On each side of a ride seat, the lap strap has to be led round the outside of the frame, and a second lap belt needs an anchor. Design the plate that joins these to the frame.

Datum: the axis of a level 32 mm frame tube, at the middle of the strap. The plate goes on the tube's outer side. A second 32 mm tube in the same upright plane crosses 102 mm above the datum and rises 39° to the rear. The strap is 75 mm wide and turns over two round bars, 16 mm thick and 90 long, to be welded on with their axes 17 mm below and 160 mm above the datum. The spare belt's M8 screw sits 130 mm up and 21 mm forward, with a nut behind.

Half of a 120 kg rider at 2 g comes to 1.2 kN in the strap. Forty-eight a year.

The plate fills the space between the two bars: 161 mm high and 90 wide, as long as the bars, so each has a full weld along one edge. It lies flat against both frame tubes and is welded to them.

The strap pulls the upper bar inward with 1.2 kN, about 58 mm above the rising tube. That is 70 Nm on a section of 90 × 4.76 mm, or about 205 MPa. So I take S355, which yields at 355; common mild steel would leave little.

A 9 mm hole takes the belt's screw. It lies in the front upper corner, where the nut clears the rising tube, and keeps 17 mm of metal to the top edge. The outline is laser-cut with 2 mm corners, and tumbled so that no burr meets the webbing. Paint follows after welding.

The model, in CadQuery:

```python
"""Side plate, drawn lying flat: x runs to the rear, y is up. The brief's datum lies at x = -320, y = -165."""

import cadquery as cq

CLEAR = {3: 3.4, 4: 4.5, 5: 5.5, 6: 6.6, 8: 9, 10: 11, 12: 13.5, 16: 17.5, 20: 22, 24: 26}  # ISO 273, medium
LAP_X = -320
SIDE_PLATE, SIDE_PLATE_Z, SIDE_PLATE_T = 90, (-174, -13), 4.76
BACKUP_ANCHOR = (-341, -35)

plate = (
    cq.Workplane("XY")
    .moveTo(LAP_X, sum(SIDE_PLATE_Z) / 2)
    .rect(SIDE_PLATE, SIDE_PLATE_Z[1] - SIDE_PLATE_Z[0])
    .extrude(SIDE_PLATE_T)
    .edges("|Z")
    .fillet(2)
    .faces(">Z")
    .workplane(origin=(0, 0, 0))
    .pushPoints([BACKUP_ANCHOR])
    .hole(CLEAR[8])
)

result = plate
```
